- Holds a camera of up to 0.8 kg on the tilt motor of a stabilised mount. 60 a year.
- Datum: centre of the motor's output face, with the tilt axis square to it. Directions are for a level camera.
- Motor: four M3 threads, 6 mm deep, on a 30 mm circle. Leads leave its centre through a grommet for a 12 mm hole.
- Camera: 1/4-20 tripod socket 66.5 mm from the face, 34.5 mm below the axis and 21 mm behind it. To balance other cameras it must move 14 mm fore and aft and 4 mm in height, each way.
- Stop: a fixed 6 mm post, 30 mm ahead of the axis, stands 5 mm past the face. It must end the turn at 40 degrees up and 95 degrees down.
- A motion sensor of 14 x 12 mm is stuck on, rigid with the camera.

One L-shaped sheet, cut by laser and bent once, joins motor and camera without a joint that could work. Stiffness sets the thickness. At 5 mm the foot bends 15.6 times less than at 2 mm. I use 5052-H32 because it takes a 7 mm inside radius at that thickness, where 7075-T6 would crack.

The leg is 40 mm wide, and its front edge meets the post at 40 degrees up. As the camera tilts down, the post travels round the leg's upper front corner, so that corner has a 14 mm radius. An ear behind it catches the post at 95 degrees, and gives the sensor a flat seat.

Slots in the leg allow 4 mm of height each way. A slot of 34.6 x 6.6 mm in the foot lets the tripod screw slide 14 mm each way. The foot widens to 56.5 mm across the middle of that slot, to support the camera's base, and narrows to 48 mm at its outer end.

CAD program (FreeCAD, mm):

```python
"""Camera tray. Its leg lies on z = 0 round the tilt axis; the foot is bent up, with its inside at x = CAMERA_FOOT."""

import FreeCAD as App
import Part
from FreeCAD import Vector
from math import cos, radians, sin

GIMBAL_PCD = 30
YOKE_BORE = 12
TRIM_SLOT = 3.6
TRAY_T, TRAY_W, TRAY_TOP, TRAY_CORNER, TRAY_BEND, TRAY_TRIM, TRAY_HEAD = 5, 40, 21, 14, 7, 4, (32, 48)
TILT_X = 57
LENS_X, TRIPOD_Y, CAMERA_FOOT = -9.5, 21, 34.5
TRIPOD_SLOT = (34.6, 6.6)
STOP_D = 6
TILT_STOPS = (-40, 95)
STOP_EAR = 36
TILT_STOP_R = (TRAY_W + STOP_D) / 2 / cos(radians(TILT_STOPS[0]))


def polar(r, angles):
    return [(r * cos(radians(a)), r * sin(radians(a))) for a in angles]


def upright_edges(plate):
    """The edges through the thickness of a plate that lies on z = 0."""
    return [e for e in plate.Edges if abs(e.CenterOfMass.z - TRAY_T / 2) < 0.01]


def slot(x, y, travel, width):
    """A cutter through the plate, along X, with its end centres travel apart."""
    h, r = travel / 2, width / 2
    wire = Part.Wire([
        Part.LineSegment(Vector(-h, -r, 0), Vector(h, -r, 0)).toShape(),
        Part.Arc(Vector(h, -r, 0), Vector(h + r, 0, 0), Vector(h, r, 0)).toShape(),
        Part.LineSegment(Vector(h, r, 0), Vector(-h, r, 0)).toShape(),
        Part.Arc(Vector(-h, r, 0), Vector(-h - r, 0, 0), Vector(-h, -r, 0)).toShape(),
    ])
    return Part.Face(wire).extrude(Vector(0, 0, TRAY_T)).translated(Vector(x, y, 0))


GIMBAL_HOLES = polar(GIMBAL_PCD / 2, (45, 135, 225, 315))


def trim_slots(trim):
    """For a motor's four screws; the slots lie along X."""
    return [slot(x, y, 2 * trim, TRIM_SLOT) for x, y in GIMBAL_HOLES]


def tray_leg():
    """On the tilt motor, X downward and Y ahead, as far as the bend; its ear meets the stop when the camera looks down."""
    ear = TILT_STOP_R * sin(radians(TILT_STOPS[1] - 90)) + STOP_D / 2
    leg = Part.makeBox(TRAY_TOP + CAMERA_FOOT - TRAY_BEND, TRAY_W, TRAY_T, Vector(-TRAY_TOP, -TRAY_W / 2, 0))
    corner = [e for e in upright_edges(leg) if e.CenterOfMass.x < 0 and e.CenterOfMass.y > 0]
    leg = leg.makeFillet(TRAY_CORNER, corner)
    leg = leg.fuse(Part.makeBox(STOP_EAR, TRAY_W / 2 - ear, TRAY_T, Vector(-STOP_EAR, -TRAY_W / 2, 0))).removeSplitter()
    # the ear's two corners and the inner corner beside it
    corners = [e for e in upright_edges(leg) if e.CenterOfMass.x < -TRAY_TOP + 0.01 and e.CenterOfMass.y < 0]
    leg = leg.makeFillet(2, corners)
    return leg.cut([Part.makeCylinder(YOKE_BORE / 2, TRAY_T)] + trim_slots(TRAY_TRIM))


def tray_bend():
    x, half = CAMERA_FOOT - TRAY_BEND, TRAY_W / 2
    section = Part.Face(Part.makePolygon([
        Vector(x, -half, 0), Vector(x, half, 0), Vector(x, half, TRAY_T), Vector(x, -half, TRAY_T), Vector(x, -half, 0),
    ]))
    return section.revolve(Vector(x, 0, TRAY_T + TRAY_BEND), Vector(0, -1, 0), 90)


def tray_foot():
    """Under the camera, from the bend on: X away from the tilt motor's face and Y ahead. Its head lies round the tripod screw."""
    start, x, y, (length, width) = TRAY_T + TRAY_BEND, TILT_X - LENS_X, -TRIPOD_Y, TRAY_HEAD
    near, far, half = x - length / 2, x + length / 2, TRAY_W / 2
    points = [(start, half), (start, -half), (start + half, -half), (near, y - width / 2), (far, y - width / 2), (far, y + width / 2), (near, half)]
    outline = Part.makePolygon([Vector(px, py, 0) for px, py in points + points[:1]])
    foot = Part.Face(outline).extrude(Vector(0, 0, TRAY_T))
    foot = foot.makeFillet(8, [e for e in upright_edges(foot) if e.CenterOfMass.x > start + 1])
    overall, slot_width = TRIPOD_SLOT
    tripod_slot = slot(x, y, overall - slot_width, slot_width)
    return foot.cut(tripod_slot.rotated(Vector(x, y, 0), Vector(0, 0, 1), 90))


# the foot stands up, with its X along z and its thickness toward -x
upright = App.Placement(Vector(CAMERA_FOOT + TRAY_T, 0, 0), App.Rotation(Vector(0, 1, 0), -90))
foot = tray_foot().transformed(upright.toMatrix())

result = tray_leg().multiFuse([tray_bend(), foot]).removeSplitter()
Part.show(result)
```
